At the top of a lift mast, a toothed belt is tightened by an M5 screw that pulls its idler's carrier upward; this piece is the fixed point the screw's head bears on. The mast is a slotted profile 40 mm wide. From its left edge, the vertical slots lie at 10 and 30 mm and take M4 slot nuts. The screw runs vertically, 36 mm from that edge and 20 mm in front of the mast's face, and the carrier's top leaf starts 20 mm below this piece. The two belt strands together pull with 200 N. Indoor use, ten a year.

A screw standing off the mast's face calls for an angle: one leaf on the mast, one under the screw's head. It is laser-cut from 3.04 mm S235, folded once and powder coated.

The upright leaf points up from the fold, away from the idler's carrier, which needs the 20 mm below for its travel. Its two M4 holes sit 22 mm above the underside, clear of the bend's radius.

The angle is 46 mm wide, 6 mm more than the mast, because the screw lies near the mast's right edge. This leaves 10 mm from the hole's centre to the side. The lower leaf is 29 mm deep, 9 mm past the screw.

The 200 N act 17 mm from the upright's front face: 3,400 N·mm on 46 x 3.04² / 6 = 71 mm³ gives 48 MPa, well under the yield of 235 MPa.

The part in FreeCAD (millimetres):

```python
"""Tension bracket. x = 0 is the mast's left slot, 10 mm in from the mast's left edge; y = 0 is the mast's face, and z = 0 the underside."""

import math
import FreeCAD as App
import Part
from FreeCAD import Vector

PLATE = 3.04
BEND_R = 4
CLEAR = {2.5: 2.9, 3: 3.4, 4: 4.5, 5: 5.5, 10: 11}  # ISO 273 medium
MAST_W = 40
MAST_X = 10
SLOTS = (0, 20)
JACK_AT = (26, -20)
TENSION_SCREW = 22


def side(y, z):
    """Point (y, z) on the bracket's left end."""
    return Vector(MAST_X - MAST_W / 2 - 0, y, z) if False else Vector(MAST_X - MAST_W / 2, y, z)


# Section of the bent sheet; both bend arcs share one centre
outer_r = BEND_R + PLATE
front_end = JACK_AT[1] - 9
top = TENSION_SCREW + 9
c = math.sqrt(0.5)

section = Part.Wire([
    Part.LineSegment(side(front_end, 0), side(-outer_r, 0)).toShape(),
    Part.Arc(
        side(-outer_r, 0),
        side(-outer_r + outer_r * c, outer_r - outer_r * c),
        side(0, outer_r),
    ).toShape(),
    Part.LineSegment(side(0, outer_r), side(0, top)).toShape(),
    Part.LineSegment(side(0, top), side(-PLATE, top)).toShape(),
    Part.LineSegment(side(-PLATE, top), side(-PLATE, outer_r)).toShape(),
    Part.Arc(
        side(-PLATE, outer_r),
        side(-outer_r + BEND_R * c, outer_r - BEND_R * c),
        side(-outer_r, PLATE),
    ).toShape(),
    Part.LineSegment(side(-outer_r, PLATE), side(front_end, PLATE)).toShape(),
    Part.LineSegment(side(front_end, PLATE), side(front_end, 0)).toShape(),
])
bracket = Part.Face(section).extrude(Vector(MAST_W + 6, 0, 0))

holes = [
    Part.makeCylinder(CLEAR[4] / 2, PLATE, Vector(x, -PLATE, TENSION_SCREW), Vector(0, 1, 0))
    for x in SLOTS
]
holes.append(Part.makeCylinder(CLEAR[5] / 2, PLATE, Vector(*JACK_AT, 0)))

result = bracket.cut(holes)
Part.show(result)
```
